Each of five robot drives has a lead of loose cores in a braided sleeve. Where it meets the drive, a tug must not reach the windings.

- The drive ends in a flat face with a 5 mm hole, through which the three phases and the brake pair go in. The earth core and the encoder pair stay outside and run on over the face. The motor's own earth lead and thermistor pair come out of the hole and join them.
- Two M3 threads lie 8 mm to each side of that hole, across the direction in which the lead leaves. The lead runs outward along the face.
- Sleeves measure 5.2 mm on three drives and 4.6 mm on two. In each lie, greased, four cores of 1.3 mm or 1.1 mm (phases and earth), two of 0.9 mm (brake) and the encoder pair of 2.2 mm. One part should serve all.
- On the smallest drive the hole is 21 mm from the shaft axis. A guard fills the space inside 15 mm, and the face ends at 28.7 mm.
- Enclosed, dry, warm from the motor.
- 750 a year.

The smallest drive sets the size. Between guard and rim there are 13.7 mm, and a block 9 mm wide and 24 mm long fits: its far corners lie 28.2 mm from the axis.

A channel in the underside leads from the hole to the outer edge, 4.6 mm wide and 4 mm high. It is lower than either sleeve, which is pressed flat by 0.6 mm or 1.2 mm. That alone does not hold the cores: they fill only 8.9 mm² or 10.4 mm² of the channel's 18.4 mm², and just 2 mm of face lie under them between hole and outer edge, so a tug would reach the windings. A slot of 3 x 1.5 mm therefore goes through the block along each side of the channel, 1 mm in from the outer edge. Before the block is screwed down, two turns of 2 mm lacing tape through the slots strap the cores, wiped of grease, to the roof. Both ends are drawn to 30 N, but the tape loses pull at each edge that it rounds: at a friction of 0.2, the two strands next to the knot keep 22 N each and the other two 12 N. Together they press with 2 x 22 + 2 x 12 = 68 N; at the same friction on roof and tape, the cores hold against 2 x 0.2 x 68 = 27 N, the weight of almost 3 kg. The knot stands about 2 mm over the top. A cable tie's head would stand 4 mm, and on the shoulder drive the arm's moving cables pass 2.8 mm over the block.

The phases and the brake pair turn down into the hole under the end of a 2 mm roof. A closed inner end would leave the earth core and the encoder pair, up to 3.5 mm side by side, no way out onto the face, nor the motor's own earth lead and thermistor pair. For all of them the block has a notch as wide as the channel, 4.6 mm, cut 4 mm in from its inner edge through its full height; the motor's leads lie in the 1.8 mm of depth that the encoder pair leaves. On the smallest drive the guard stands only 1.5 mm from the block, so they rise through the notch and reach the face over the block's top.

Two M3 screws pull the block onto the face. Their heads sink 3 mm into it, level with its 6 mm top, so no screw stands up among the cables. Sintered PA12 insulates and needs no tool for a part this small.

CAD program (CadQuery, mm):

```python
"""Lead clamp."""

import cadquery as cq

CLEAR = {3: 3.4, 4: 4.5, 5: 5.5, 6: 6.6, 8: 9}

POD = (9, 24, 6)  # width, length and height of the block
POD_SCREWS = [(0, y) for y in (-8, 8)]
LEAD_HOLE = 5


def pod_body():
    return (
        cq.Workplane("XY")
        .box(*POD, centered=(True, True, False))
        .edges("|Z")
        .fillet(1.5)
        .faces(">Z")
        .workplane(origin=(0, 0, POD[2]))
        .pushPoints(POD_SCREWS)
        .cboreHole(CLEAR[3], 6, 3)
    )


LEAD_WAY = (4.6, 4)  # width and height of the channel, which is lower than any drive's sleeve
TAPE_SLOT, TAPE_WALL = (3, 1.5), 1  # length and width of the slots for the lacing tape, and the wall outside them
NOTCH = 4  # in from the inner edge, for the cores that run on over the face


def make_lead_clamp():
    wide, high = LEAD_WAY
    start = TAPE_WALL - POD[0] / 2
    channel = cq.Workplane("XY", origin=(-POD[0], 0, 0)).box(
        POD[0] + LEAD_HOLE / 2, wide, high, centered=(False, True, False)
    )
    notch = cq.Workplane("XY", origin=(POD[0] / 2 - NOTCH, 0, 0)).box(
        POD[0], wide, POD[2], centered=(False, True, False)
    )
    # open to the channel, so that the tape passes under the cores
    slots = (
        cq.Workplane("XY", origin=(start + TAPE_SLOT[0] / 2, 0, 0))
        .rarray(1, wide + TAPE_SLOT[1], 1, 2)
        .rect(*TAPE_SLOT)
        .extrude(POD[2])
    )
    return pod_body().cut(channel).cut(notch).cut(slots)


result = make_lead_clamp()
```
